When a drawer slide reaches full extension, a small cushion on the middle rail meets the end of a ball cage and softens the stop.

- Carried by two steel ears side by side, each 2.7 mm wide, 1.21 mm thick and 3 mm high, with a 2.4 mm gap between them. Each rises from the rail in a bend of 1 mm inside radius on its front side, so its front face is flat only from about 1 mm above the foot.
- Must meet the cage 10 mm ahead of the ears' front faces. The cage's end is 8.2 mm wide and 3.1 mm high, and begins 0.3 mm above the ears' foot.
- Load: 75 N along the slide at each full opening, for 50,000 cycles.
- Room: 8.7 mm across, and 3.8 mm from the ears' foot to the outer rail's flange.
- Must go on without tools or fasteners, and stay on once the outer rail covers it.
- Grease is present; 5 to 40 °C.
- 1,000,000 a year, two to a slide.

The cushion has to be soft, yet 75 N lands on very little area, so I choose TPU of 90 Shore A, injection moulded. It is a flat block 12.7 mm long, 7.7 mm wide and 3 mm high. The width leaves 1 mm in the channel for it to bulge when squeezed.

A notch in each side takes an ear. The neck between the notches is 2.6 mm wide for a 2.4 mm gap, and the notches are 1.0 mm long for 1.21 mm steel, so the block presses on and grips.

The push goes into the flat front faces of the ears, of which the bends leave 2 mm in height: 75 / (2 × 2.55 × 2) = 7.4 MPa. Ahead of them the full section sees 3.2 MPa. Once the outer rail is on, only 0.8 mm is free above the block, so it cannot climb off its 3 mm ears.

Left square, the lower edges of the block's shoulders, at the front of the notches, would foul the bends at the ears' feet by up to 0.4 mm, and be squeezed there or lift the block. So these two edges have a chamfer of 1 mm, which clears the bends and leaves the 2 mm of flat contact reckoned above.

The model, in FreeCAD:

```python
"""Buffer. Cushions the stop at full extension. Its neck is pressed between two ears, whose flat faces push its shoulders."""

import FreeCAD as App
import Part
from FreeCAD import Vector

T = 1.21
R = 1  # inside radius of the bends at the ears' feet
BLEND = 0.5
CLEAR = 0.3
EAR_GAP = 2.4
BUFFER_W, BUFFER_H = 7.7, 3
BUFFER_L, BUFFER_BACK, BUFFER_GRIP = 10, 1.5, 0.2  # ahead of the ears, behind them, and how tight on them

ear_y = (EAR_GAP + BUFFER_GRIP + BUFFER_W) / 2


def rounded_block(x, y, length, radius):
    """Block from x on, centred on y, with its upright edges rounded."""
    block = Part.makeBox(length, BUFFER_W, BUFFER_H, Vector(x, y - BUFFER_W / 2, 0))
    upright = [e for e in block.Edges if abs(e.tangentAt(e.FirstParameter).z) > 0.99]
    return block.makeFillet(radius, upright)


ears = [rounded_block(0, y, T - BUFFER_GRIP, CLEAR) for y in (-ear_y, ear_y)]

# A chamfer under each shoulder, as wide as the ears, clears their bends
y = EAR_GAP / 2
profile = Part.makePolygon([
    Vector(-R, y, 0),
    Vector(CLEAR, y, 0),
    Vector(CLEAR, y, R + CLEAR),
    Vector(-R, y, 0),
])
bend = Part.Face(profile).extrude(Vector(0, BUFFER_W, 0))
bends = [bend, bend.mirror(Vector(0, 0, 0), Vector(0, 1, 0))]

result = rounded_block(-BUFFER_L, 0, BUFFER_L + T + BUFFER_BACK, BLEND)
result = result.cut(ears).cut(bends).removeSplitter()
Part.show(result)
```
